- Thirty of these lie across the rim of a rover's metal wheel. Each carries two tread plates and gives when one meets a stone.
- Datum: the wheel's middle plane.
- Rim: two rings, from 4.76 to 17.46 mm on each side, with flat seats 44.4 mm wide. M6 threads at 11.1 mm.
- The flats of the tread plates, 32 mm wide, run outward from about 10 mm to 132 mm on each side, over the screws. Their 4 mm rivets are at about 58 mm (two, 15 mm apart) and 74 mm. At 95 and 115 mm are the legs of a staple of 4 mm wire, which holds a rope under the leaf; they pass through leaf and plate, and are upset over the plate.
- The tread should fall away outward by about 4°, so that the wheel turns easily when it skids.
- Load: 1,050 N at the end of a flat; at worst 2,100 N at the outermost head, that of the staple's outer leg. It must not stay bent.
- 360 a year.

Each side is a cantilever from the rim's edge, so it wants high yield and a section that follows the moment. I laser it from 4.76 mm spring steel. It is 44 mm wide over the rim, to fill the seat, and tapers to 15 mm at the tips.

The weakest section is at the inner pair of rivets. There the leaf is 33.4 mm wide, less two holes of 4.1 mm, which gives a modulus of 95 mm³. With 1,050 N at the end of the plate's flat, 74 mm further out, it sees 815 MPa. With 2,100 N at the outermost head it sees 1,280 MPa, so the steel must yield no lower than 1,300. That margin is thin.

The middle 36 mm stays flat on the rim. Beyond it each arm is bent down 4°, at an inside radius of 20 mm. The two M6 screws are countersunk flush, since the plates lie over them.

CAD program (OpenSCAD, mm):

```openscad
/* Spring leaf. Lies under two tread plates, and lets them give to a stone; it is screwed to both rims

A laden wheel's 1050 N at the very end of one plate gives 720 MPa at the rim's edge, 815 MPa at the inner rivets and 4.0 kN in the far screw; with 2100 N at the outermost head,
1240 MPa, 1280 MPa and 6.9 kN. The steel yields at 1300 MPa, and the screw's proof load is 13 kN. */

$fn = 96;
eps = 1;

T_MID = 4.76;
CLEAR = 6.6;
RIVET_HOLE = 4.1;
T_RIM = 12.7;
LEAF_SCREW = T_MID + T_RIM / 2;
T_LEAF = 4.76;
LEAF_W = 44;
LEAF_TIP_W = 15;
LEAF_TIP_R = 6;
LEAF_FLAT = 18;
LEAF_L = 104;
LEAF_R = 20;
CROWN = 4;
TREAD_RIVETS = [[-7.5, 38], [7.5, 38], [0, 54]];
STAPLE_AT = 86;
STAPLE_W = 20;

half = LEAF_W / 2;
tip = LEAF_TIP_W / 2;
tread_holes = concat(TREAD_RIVETS, [for (k = [-1, 1]) [0, STAPLE_AT + k * STAPLE_W / 2]]);

// A point of the bend, at radius r and angle a from the flat
function bend(r, a) = [LEAF_FLAT + r * sin(a), r * cos(a) - LEAF_R];

// Side view of one half: flat, bend and an arm that is left long for trimming
module half_profile() {
    along = (LEAF_L + eps) * [cos(CROWN), -sin(CROWN)];
    top = LEAF_R + T_LEAF;
    polygon(concat(
        [[-eps, 0]],
        [for (a = [0 : CROWN]) bend(LEAF_R, a)],
        [bend(LEAF_R, CROWN) + along, bend(top, CROWN) + along],
        [for (a = [CROWN : -1 : 0]) bend(top, a)],
        [[-eps, T_LEAF]]
    ));
}

// Tapered arm with a rounded tip; its wide end runs on past the bend
module arm_outline() {
    back = 20;
    wide = half + back * (half - tip) / LEAF_L;
    offset(r = LEAF_TIP_R) offset(delta = -LEAF_TIP_R)
        polygon([[-wide, -back], [wide, -back], [tip, LEAF_L], [-tip, LEAF_L]]);
}

// Places children on the plane of the arm, whose y runs out to the tip
module on_arm() {
    translate([0, LEAF_FLAT, -LEAF_R])
        rotate([-CROWN, 0, 0])
            translate([0, 0, LEAF_R])
                children();
}

module arm_cuts() {
    translate([0, 0, -eps])
        linear_extrude(T_LEAF + 2 * eps) {
            difference() {
                translate([-half - eps, 0])
                    square([LEAF_W + 2 * eps, LEAF_L + 2 * eps]);
                arm_outline();
            }
            for (p = tread_holes)
                translate(p) circle(d = RIVET_HOLE);
        }
}

// Seat of an ISO 10642 screw, down from the origin
module countersunk(d) {
    head = 1.12 * d;
    bore = CLEAR / 2;
    rotate_extrude()
        polygon([[0, eps], [head + eps, eps], [bore, bore - head], [bore, -2 * d], [0, -2 * d]]);
}

difference() {
    rotate([90, 0, 90])
        linear_extrude(LEAF_W, center = true) {
            half_profile();
            mirror([1, 0]) half_profile();
        }
    for (turn = [0, 180])
        rotate([0, 0, turn]) {
            on_arm() arm_cuts();
            translate([0, LEAF_SCREW, T_LEAF]) countersunk(6);
        }
}
```
